- Purpose: hold a scanning lidar level inside a robot's skirt, so that lidar and bracket come out downward together for service.
- Datum: underside of the base plate, on the lidar's axis; x forward.
- Lidar: 70 mm diameter, 44 mm high, 0.19 kg, four M3 on a 40 mm square in its base. The base must lie 124 mm above the datum.
- Base plate: 6 mm steel with a window from x −54 to +40, 78 mm wide. Behind it are two M5 threads at x −70, 44 mm apart.
- Skirt: a floor begins about 9 mm above the lidar's base, with a 78 mm hole for the lidar.
- Nothing may hang more than 8 mm below the base plate.
- Load: the lidar's weight and shocks from door sills. Indoors; 120 a year.

To drop out downward, the bracket has to be screwed on from below and pass through the window. A Z shape does that: a foot under the plate, a riser through the window, and a shelf for the lidar.

It is one strip of 4 mm 5052-H32 aluminium, laser cut and folded twice at 5 mm inside radius. The foot and an M5 button head take 4 + 2.75 = 6.75 mm of the 8 mm below the plate. The strip is 72 mm wide, which leaves 3 mm each side in the window and spans the lidar's full base.

The lidar's weight, 45 mm ahead of the riser, stresses the bend by less than 1 N/mm². The thickness is there for stiffness, since a nodding shelf would tilt the scan. Four 3.4 mm holes take the lidar's screws. The end corners are rounded to 8 mm.

The model, in OpenSCAD:

```openscad
// Lidar bracket. Its foot is screwed under the bottom plate, so that it comes out downward with the lidar on it.
// The lidar's axis is at x = 150, and z = 0 is the foot's underside, 4 below the plate's.

$fn = 96;

HEM_Z = 26;
FLOOR_T = 6;
PLATE_T = 4;
UNDER_Z = HEM_Z - FLOOR_T;
LIDAR_X = 150;
LIDAR_Z = 144;
LIDAR_PITCH = 40;
LIDAR_FOOT = [[80, 22], [80, -22]];
SIDES = [1, -1];

LIDAR_FOOT_Z = UNDER_Z - PLATE_T;

t = PLATE_T;
top = LIDAR_Z - LIDAR_FOOT_Z;
back = 68;
front = LIDAR_X + 36;
web_x = 105;
width = 72;
corner_r = 8;
bend_r = 1.25 * t;  // inside the folds
eps = 0.1;

function arc(centre, r, from, to, steps = $fn / 4) =
    [for (i = [0:steps]) let (a = from + (to - from) * i / steps) centre + r * [cos(a), sin(a)]];

// The section of the sheet, folded up from the foot and forward to the lidar.
module strip() {
    low = [web_x - t / 2 - bend_r, t + bend_r];
    high = [web_x + t / 2 + bend_r, top - t - bend_r];
    polygon(concat(
        [[back, 0]],
        arc(low, bend_r + t, -90, 0),
        arc(high, bend_r, 180, 90),
        [[front, top - t], [front, top]],
        arc(high, bend_r + t, 90, 180),
        arc(low, bend_r, 0, -90),
        [[back, t]]
    ));
}

// The outline from above, with the corners of both ends rounded.
module outline() {
    offset(r = corner_r) offset(delta = -corner_r)
        translate([back, -width / 2]) square([front - back, width]);
}

module hole(r) {
    translate([0, 0, -eps]) cylinder(r = r, h = top + 2 * eps);
}

difference() {
    intersection() {
        rotate([90, 0, 0]) linear_extrude(width, center = true) strip();
        translate([0, 0, -eps]) linear_extrude(top + 2 * eps) outline();
    }
    for (p = LIDAR_FOOT)
        translate(p) hole(2.75);
    for (a = SIDES, b = SIDES)
        translate([LIDAR_X + a * LIDAR_PITCH / 2, b * LIDAR_PITCH / 2]) hole(1.7);
}
```
